Design the removable top cover of a nitrogen cabinet. It hides the controller and wiring, and its front is the display panel. Depths count from the plane of the doors' faces, widths from the centreline, heights down from the cabinet's top.

- The shell below is 897.6 mm wide and ends 600 mm back, where its rear panel closes the hollow. It offers M4 threads at ±220, 20.2 and 593 mm back, just under the cover.
- The side walls, 900 mm over their outsides, end 44.5 mm down; the upper doors end 49.8 mm down.
- On the right, 22 mm down: digits 52 x 20 mm at 292, a lamp at 328, keys at 342, 356 and 370. The key stems, 3.5 mm thick, stand 3.4 mm out of the doors' plane and stay on the controller when the cover comes off. A bezel of 144 x 34 mm, 2 mm thick, is glued on over these openings; it has lenses for digits and lamp and 5 mm holes for the keys.
- Wiped weekly with 70% isopropanol; earthed.
- Yearly need: 300.

The key stems decide how this cover comes off. They reach through its front, so it must move forward before it can rise. I therefore leave the rear without a wall: one there would catch on the shell's rear panel, which closes the hollow anyway. With four screws out, the cap slides some 10 mm forward, clears the stems and lifts away.

It is laser-cut from 1.21 mm sheet of 304 and folded to a top with three walls. The two front corners are welded, dressed and polished, so they hold no dirt where people wipe.

The width of 901 mm leaves 0.5 mm between each wall and the shell inside it. That is too little in the bends above: their inside radius is 1.21 mm, and square ends on the shell's front flange would run into them by 0.2 mm. So I ask the shell's designer for a 1 mm chamfer on the upper edges of those two ends. It leaves the flange's upper face 0.3 mm short of each bend, and the cap lies flat on it. The walls are 44 mm high and end 0.5 mm above the side walls, so the cap rests on the shell's screwed flanges and not on those edges.

The front has a 52 x 20 mm window for the digits and four 6 mm holes, which give the 3.5 mm stems 1.25 mm all round. The screw holes are 5 mm for M4.

The part in build123d (millimetres):

```python
"""Cap, the way up it is fitted. The origin lies on the centreline in the top face, 300 mm behind the plane of the doors' faces."""

from build123d import *

W = 900
D = 600
T = 1.21
CAP_H = 44
FLANGE = 18
SEAM = 0.5
PUNCH_ROOM = 60
RAIL = 30
FRAME_Y, BACK_Y = RAIL + T, D - FLANGE  # the chamber's front and rear faces
CAP_SCREWS = [(x, y) for y in (FRAME_Y - 11, BACK_Y + 11) for x in (-220, 220)]
PANEL_X = 320
DIGITS_X = -28
DIGITS_W = 52
DIGITS_H = 20
KEY_XS = (22, 36, 50)
BUTTON_D = 5
LAMP_X = 8


def folded(points, t=T, r=None):
    """The section of a sheet that is bent along this middle line."""
    with BuildSketch() as section:
        with BuildLine():
            FilletPolyline(points, radius=(r or t) + t / 2)
        trace(line_width=t)
    return section.sketch


def channel(width, depth, lip=0, t=T, r=None):
    """A channel on its back; a positive lip turns inward, a negative one outward."""
    x, y = (width - t) / 2, depth - t / 2
    leg = [(x, t / 2), (x, y), (width / 2 - lip, y)] if lip else [(x, t / 2), (x, depth)]
    return folded([(-u, v) for u, v in reversed(leg)] + leg, t, r)


def pan(width, height, depth, lips=(0, 0), t=T, r=None):
    """A tray on its back with closed, relieved corners. Lips along x stop short, to let the last two bends' punch in."""
    bend = (r or t) + t
    with BuildPart() as p:
        for plane, across, along, lip in zip((Plane.YZ, Plane.XZ), (height, width), (width, height), lips):
            with BuildSketch(plane):
                add(channel(across, depth, lip, t, r))
            extrude(amount=along / 2 - bend, both=True)
            with BuildSketch(plane):
                add(channel(across, depth, lip, t, r))
                Rectangle(2 * across, 2 * bend, mode=Mode.SUBTRACT)
            extrude(amount=along / 2 - t - 0.2, both=True)
            if lip and plane == Plane.YZ:
                with Locations((0, 0, depth)), GridLocations(width, 0, 2, 1):
                    Box(2 * PUNCH_ROOM, height, 2 * bend, mode=Mode.SUBTRACT)
    return p.part


def open_pan(width, height, depth, r=T):
    """A tray without its wall at -y."""
    with BuildPart() as p:
        with Locations((0, -(r + T) / 2)):
            add(pan(width, height + r + T, depth, r=r))
        split(bisect_by=Plane.XZ.offset(height / 2), keep=Keep.BOTTOM)
    return p.part


with BuildPart() as p:
    add(open_pan(W + 2 * SEAM, D, CAP_H), rotation=(180, 0, 0))
    with BuildSketch(Plane.XZ.offset(D / 2)), Locations((PANEL_X, -CAP_H / 2)):
        with Locations((DIGITS_X, 0)):
            RectangleRounded(DIGITS_W, DIGITS_H, 1)
        with Locations([(x, 0) for x in (LAMP_X, *KEY_XS)]):
            Circle(BUTTON_D / 2 + 0.5)
    extrude(amount=-T, mode=Mode.SUBTRACT)
    with Locations([(x, y - D / 2) for x, y in CAP_SCREWS]):
        Hole(5 / 2)

result = p.part
```
